At the free end of a tracked robot's trailing arm, this part joins the arm to the bearings of a pair of road wheels. Measured from the arm's middle plane, two 6 mm arm plates with 36 mm holes have their inner faces at ±9 mm. Two sealed 6001 bearings (12 × 28 × 8 mm) have their outer faces at ±35 mm; their inner rings are clamped against axle shoulders at ±27 mm, and the wheels' discs begin at ±36 mm. A wheel pair carries up to 660 N on a kerb edge and turns at about 200 rpm, in grit, rain and disinfectant. The maker needs 500 a year.

The hub has to space the arm plates, hold them firmly and keep two bearings in line. I turn it from 6061 aluminium, so all seats share one axis.

A 40 mm collar, 18 mm wide, sets the plates apart. Beside it the seats are 36.09 mm, a 0.09 mm press in the 36 mm holes. Beyond ±22 mm the outside drops to 35.6 mm, so each plate slides on freely before it is pressed.

The bearing seats are 27.98 mm across, with 3.8 mm of wall around them. One is 8 mm deep and the other 8.5 mm. The axle's shoulders already fix the spacing of the inner rings, so the extra 0.5 mm lets the second outer ring find its place without loading the balls sideways.

The model, in build123d:

```python
"""Arm hub."""

import math
from build123d import *

HUB_PRESS = 0.09
RING_PRESS = 0.02
CHEEK_IN = 9
PLATE_IN, PLATE_T = 16, 5
PLATE_OUT = PLATE_IN + PLATE_T
HUB_D, HUB_HALF, HUB_COLLAR_D = 36, 35, 40
HUB_FLOAT = 0.5
WHEEL_BEARING = (12, 28, 8)


def outline(points, plane=Plane.XY):
    """A face through points. A third number rounds that corner, or chamfers it if negative."""
    if sum(a[0] * b[1] - b[0] * a[1] for a, b in zip(points, points[1:] + points[:1])) < 0:
        points = points[::-1]
    corners = []
    for before, here, after in zip(points[-1:] + points, points, points[1:] + points[:1]):
        p, size = Vector(here[:2]), here[2] if len(here) > 2 else 0
        back, on = (Vector(before[:2]) - p).normalized(), (Vector(after[:2]) - p).normalized()
        half = math.radians(back.get_angle(on)) / 2
        leg = size / math.tan(half) if size > 0 else -size
        middle = [p + (back + on).normalized() * (size / math.sin(half) - size)] if size > 0 else []
        corners.append([p + back * leg, *middle, p + on * leg])
    edges = []
    for corner, following in zip(corners, corners[1:] + corners[:1]):
        for run in (corner, [corner[-1], following[0]]):
            if (run[0] - run[-1]).length > 1e-6:
                edges.append(Edge.make_three_point_arc(*run) if len(run) == 3 else Edge.make_line(*run))
    return plane * Face(Wire(edges))


def section(points):
    """Half the section of a turned piece, from (radius, z) points."""
    return outline(points, Plane.XZ)


def mirrored(half):
    """A turned section that is the same at both ends."""
    return half + [(p[0], -p[1], *p[2:]) for p in reversed(half)]


def hub_profile(collar, fit):
    """Two 6001 seats inside, the lower one floating; outside, a seat on each side of a collar that has these two ends."""
    seat, bearing, floor = (HUB_D + fit) / 2, (WHEEL_BEARING[1] - RING_PRESS) / 2, HUB_HALF - WHEEL_BEARING[2]
    end = [(bearing, HUB_HALF, -0.5), (HUB_D / 2 - 0.2, HUB_HALF, -0.5), (HUB_D / 2 - 0.2, PLATE_OUT + 1), (seat, PLATE_OUT)]
    middle = [(seat, collar[1]), (HUB_COLLAR_D / 2, collar[1], -0.3), (HUB_COLLAR_D / 2, collar[0], -0.3), (seat, collar[0])]
    return [(12, floor), (bearing, floor), *end, *middle, *mirrored(end)[len(end):], (bearing, HUB_FLOAT - floor), (12, HUB_FLOAT - floor)]


ARM_HUB_PROFILE = hub_profile((-CHEEK_IN, CHEEK_IN), HUB_PRESS)
profile = ARM_HUB_PROFILE

with BuildPart() as piece:
    revolve(section(profile), Axis.Z)

result = piece.part
```
